In an outdoor charger's lamp head, LEDs round the rim of a 108 x 250 mm board face down, 86 mm above a deck, and the lowest louvre must turn their light outward and to the ground, and keep glare from seated people. From the deck and the charger's axis, it stands on the deck round M5 rods at (±64, ±116) and carries at 22 mm the 9.5 mm feet of the next louvre, which is open over 187 x 287 mm; the lens round it is 246 x 346 mm inside, the lamp's lead and plug pass at (0, 34), and an aerial at (0, -30), 48 mm across and 7 mm high, sends through it. A shove of 1 kN 135 mm above the deck presses two rod points with 0.53 kN each (135 N m / 128 mm / 2); it is -25 to +40 °C, and we need 1,500 a year.

White ASA, left bare, reflects the light and stands the sun, and the aerial can send through it, where a metal coating would block it. Blade, deck and cone are one moulding, 2.4 mm thick.

- **Cone:** 170 x 260 mm at its foot and 35 mm high, with sides at 30° to the level. Its flat top is only about 49 mm wide, so light that falls straight from the board's long edges meets a slope and is thrown outward. It passes through the next louvre's opening, and is hollow to keep the wall even.
- **Blade:** it slopes at about 43° and covers 21 of the 22 mm up to the next louvre, so hardly any light leaves level.
- **Spacers:** four tubes round the rods carry the clamping force. 0.53 kN on their 40 mm² feet is 13 MPa.
- **Hole:** 12 mm in the cone's top, for the lamp's plug.

The part in FreeCAD (millimetres):

```python
"""Reflector louvre. The lowest louvre. Its deck rises to a cone that throws the light out between the others; it is bare plastic, as the aerial lies under it."""

import math
import FreeCAD as App
import Part
from FreeCAD import Vector

WIDTH = 375
DEPTH = 275
SIDE_R, CORNER_R, LEAST_CORNER_R = 600, 40, 10
INSIDE_R = 1.5
ROOT_R = 0.75
DRAFT = 0.6
LOUVRE_PITCH = 22
LOUVRE_H = 21
LOUVRE_INSETS = (21, 42)
LOUVRE_WALL = 2.4
REFLECTOR, REFLECTOR_H, REFLECTOR_SLOPE, REFLECTOR_HOLE = (170, 260), 35, 30, 12  # the white cone that closes the lowest louvre, and its hole for the lamp's plug
ROD_PITCH = (128, 232)
CABLE_BUSH = (0, 34)


def corners(pitch, at=(0, 0)):
    return [(at[0] + i * pitch[0] / 2, at[1] + k * pitch[1] / 2) for k in (-1, 1) for i in (-1, 1)]


def lean(length, draft=DRAFT):
    """How far a drafted wall of that length leans."""
    return abs(length) * math.tan(math.radians(draft))


def arc(p, q, r):
    """The short arc of radius r from p to q, anticlockwise."""
    chord = q - p
    half = chord.Length / 2
    out = Vector(chord.y, -chord.x, 0).normalize()
    middle = (p + q) * 0.5 + out * (r - math.sqrt(r ** 2 - half ** 2))
    return Part.Arc(p, middle, q).toShape()


def plan(inset, z=0):
    """The pedestal's outline, set in by inset, at height z."""
    end, side, corner = WIDTH / 2 - inset, SIDE_R - inset, max(CORNER_R - inset, LEAST_CORNER_R)
    far = Vector(DEPTH / 2 - SIDE_R, 0, 0)  # centre of the side arc
    x = ((side - corner) ** 2 - (end - corner) ** 2 - far.x ** 2) / (-2 * far.x)
    centre = Vector(x, math.sqrt((end - corner) ** 2 - x ** 2), 0)
    a = far + (centre - far).normalize() * side
    b = centre * (end / centre.Length)
    points = [(a.x, -a.y), (a.x, a.y), (b.x, b.y), (-b.x, b.y), (-a.x, a.y), (-a.x, -a.y), (-b.x, -b.y), (b.x, -b.y)]
    points = [Vector(px, py, z) for px, py in points]
    return Part.Wire([arc(p, q, r) for p, q, r in zip(points, points[1:] + points[:1], (side, corner, end, corner) * 2)])


def tiers(*levels):
    """A solid through the plan at each (inset, z)."""
    return Part.makeLoft([plan(*level) for level in levels], True, True)


def pegs(points, d, root, tip):
    """Drafted round pegs, for bosses and cored holes: d across at z = tip, wider at z = root."""
    return [
        Part.makeCone(d / 2 + lean(tip - root), d / 2, abs(tip - root), Vector(x, y, root), Vector(0, 0, tip - root))
        for x, y in points
    ]


def edges_at(shape, z):
    """Its edges that lie level at that height."""
    found = []
    for edge in shape.Edges:
        first, last = edge.ParameterRange
        if all(abs(edge.valueAt(t).z - z) < 0.01 for t in (first, (first + last) / 2, last)):
            found.append(edge)
    return found


def slot(length, width, z):
    """A slot's outline along y, at height z."""
    r = width / 2
    s = length / 2 - r
    a, b, c, d = Vector(r, -s, z), Vector(r, s, z), Vector(-r, s, z), Vector(-r, -s, z)
    return Part.Wire([
        Part.LineSegment(a, b).toShape(),
        Part.Arc(b, Vector(0, s + r, z), c).toShape(),
        Part.LineSegment(c, d).toShape(),
        Part.Arc(d, Vector(0, -s - r, z), a).toShape(),
    ])


def closed_louvre():
    """A sloping blade round a deck, on four spacers which stand on what is below at z = 0."""
    low, high = LOUVRE_INSETS
    edge, top, across = LOUVRE_PITCH - LOUVRE_H, LOUVRE_PITCH, LOUVRE_WALL * math.sqrt(2)
    louvre = tiers((low, edge), (low + 0.1, edge + 1.2), (high, top))
    louvre = louvre.makeFillet(INSIDE_R + LOUVRE_WALL, edges_at(louvre, top))
    louvre = louvre.cut(tiers((low + across - 1.2, edge), (high + across - LOUVRE_WALL, top - LOUVRE_WALL))).removeSplitter()
    louvre = louvre.makeFillet(INSIDE_R, edges_at(louvre, top - LOUVRE_WALL))
    louvre = louvre.fuse(pegs(corners(ROD_PITCH), 9.5, top - LOUVRE_WALL, 0)).removeSplitter()
    # the full circles where the spacers meet the deck
    roots = [e for e in edges_at(louvre, top - LOUVRE_WALL) if len(e.Vertexes) == 1]
    louvre = louvre.makeFillet(ROOT_R, roots)
    return louvre.cut(pegs(corners(ROD_PITCH), 5.8, 0, top)).removeSplitter()


wide, long = REFLECTOR
reflector = closed_louvre()
for wall in (0, LOUVRE_WALL):
    foot, less = LOUVRE_PITCH - wall, 2 * lean(wall, REFLECTOR_SLOPE / 2)
    taper = 2 * lean(REFLECTOR_H, 90 - REFLECTOR_SLOPE)
    cone = Part.makeLoft([
        slot(long - less, wide - less, foot),
        slot(long - less - taper, wide - less - taper, foot + REFLECTOR_H),
    ], True, True)
    reflector = reflector.cut(cone) if wall else reflector.fuse(cone)
    reflector = reflector.removeSplitter()
    reflector = reflector.makeFillet(INSIDE_R + LOUVRE_WALL - wall, edges_at(reflector, foot + REFLECTOR_H))

hole = Part.makeCylinder(REFLECTOR_HOLE / 2, LOUVRE_PITCH + REFLECTOR_H + 2, Vector(*CABLE_BUSH, -1))
reflector = reflector.cut(hole).removeSplitter()

result = reflector
Part.show(result)
```
